The front caster of a 2.2 kg cleaning robot has a nylon roller, 12 mm wide with a 3.2 mm bore, that turns on this fixed axle. Two acetal cheeks hold it, their inner faces 12.6 mm and outer faces 16.6 mm apart, with coaxial holes of 2.95 mm in the right cheek and 3.03 mm in the left. The whole robot may be set down on the roller (22 N), which runs at about 260 rpm through dust, hair and mop water; the axle goes in from the right, must not wander out, and is needed 100,000 times a year.

The roller should turn and the pin stay still, so the pin has to grip one cheek. A 3 mm shank is a 0.05 mm press in the right cheek, has 0.03 mm of play in the left one, and leaves the roller 0.2 mm to turn.

Even with all 22 N in the middle of a 14.6 mm span, bending is 80 N mm. Over a section modulus of 2.65 mm³ that is 30 MPa, little for steel.

Heading forms the 4.6 mm head in one blow without cutting away stock. The head stops the pin at the right depth. At 16.6 mm the shank ends flush with the far cheek, where hair would otherwise catch.

A knurl under the head keeps the pin from turning and creeping out. A smooth shank would have only the 0.05 mm press to hold it, 0.025 mm a side, and acetal slackens under a lasting press. The straight knurl measures 3.1 mm over its crests, which bite 0.075 mm into the wall of the 2.95 mm hole. It is rolled into the first 1.5 mm under the head, so it ends 0.5 mm short of the 2 mm cheek's inner face and stays clear of the roller. The 0.3 mm chamfer at the tip finds the second hole. Zinc plating protects it from mop water.

The part in CadQuery (millimetres):

```python
"""Roller pin, knurled under its head."""

import math

import cadquery as cq

ROLLER_PIN = (3, 16.6, 4.6, 0.8)  # shank and head: diameter, length
KNURL = (3.1, 1.5, 24)  # diameter over its crests, length, number of grooves; it ends inside the 2 mm cheek

d, length, head_d, head_h = ROLLER_PIN
knurl_d, knurl_l, grooves = KNURL

pin = (
    cq.Workplane("XZ")
    .polyline([(0, head_h), (head_d / 2, head_h), (head_d / 2, 0), (knurl_d / 2, 0), (knurl_d / 2, 0.3 - knurl_l), (d / 2, 0.1 - knurl_l),
               (d / 2, 0.3 - length), (d / 2 - 0.3, -length), (0, -length)])
    .close()
    .revolve(360, (0, 0), (0, 1))
)
knurl = (
    cq.Workplane("XY")
    .polarArray(knurl_d / 2 + 0.04, 0, 360, grooves)
    .polygon(4, 0.25 * math.sqrt(2))  # its inner corner makes a groove 0.14 deep
    .extrude(-knurl_l)
)

result = pin.cut(knurl)
```
